Hoses and cables wind round the spindle of a robot tool as the last axis turns. This part keeps them on the spindle and away from the adapter behind it.

- It is clamped between the adapter, whose hub is 54 mm across, and the spindle, 34 mm across.
- The spindle's 20 mm spigot passes through its centre into the adapter.
- So do four 4 mm dowels on a 27 mm circle, which carry the torque from adapter to spindle.
- The adapter's flange is 106 mm across; the lines must not slip over its edge.
- A hose strap stands 80 mm from the axis.
- The only loads are the clamping force and light rubbing by the lines. The tool is near its weight limit.
- 100 pieces a year.

The lines need a rim to run against, like the cheek of a reel, and little else.

A flat disc does it, laser-cut from 2 mm 6061-T6 at about 0.1 kg. It is 150 mm across. That overhangs the adapter's flange by 22 mm all round and passes the hose strap with 5 mm to spare. Laser-cutting leaves the rim with square edges, which would chafe the lines that rub on it, so both edges are rounded to a radius of 0.5 mm after cutting.

The centre hole is 20.3 mm, a loose fit on the spigot, because spigot and adapter do the centring. The four dowel holes are drilled to 4.2 mm for the same reason: the dowels pass through without touching, so the torque goes straight from adapter to spindle and the thin sheet isn't loaded. Both faces stay flat, since the disc lies in the clamped joint and any dish would tilt the tool.

The model, in FreeCAD:

```python
"""Post disc."""

import math
import FreeCAD as App
import Part
from FreeCAD import Vector


def polar(radius, angle):
    return radius * math.cos(math.radians(angle)), radius * math.sin(math.radians(angle))


def ring(diameter, count, first=None):
    """Points on a pitch circle; unless told, they straddle the x axis."""
    first = 180 / count if first is None else first
    return [polar(diameter / 2, first + 360 * k / count) for k in range(count)]


def round_plate(outer, inner, thickness, features=()):
    """A disc, ring or length of round tube."""
    piece = Part.makeCylinder(outer / 2, thickness)
    return piece.cut([Part.makeCylinder(inner / 2, thickness), *features])


POST_DISC = 150
DISC_SHEET = 2
RIM_RADIUS = 0.5  # on both edges, where the lines rub
SPINDLE_SPIGOT = 20
SPINDLE_PIN = 4
SPINDLE_PIN_POINTS = ring(27, 4, 0)
POST_DISC_PANEL = (POST_DISC, SPINDLE_SPIGOT + 0.3, DISC_SHEET)
POST_DISC_CUTS = [Part.makeCylinder((SPINDLE_PIN + 0.2) / 2, DISC_SHEET, Vector(x, y, 0)) for x, y in SPINDLE_PIN_POINTS]

post_disc = round_plate(*POST_DISC_PANEL, POST_DISC_CUTS)
rim = sorted(post_disc.Edges, key=lambda e: e.Length)[-2:]  # the rim's edges are the longest
post_disc = post_disc.makeFillet(RIM_RADIUS, rim)

result = post_disc
Part.show(result)
```
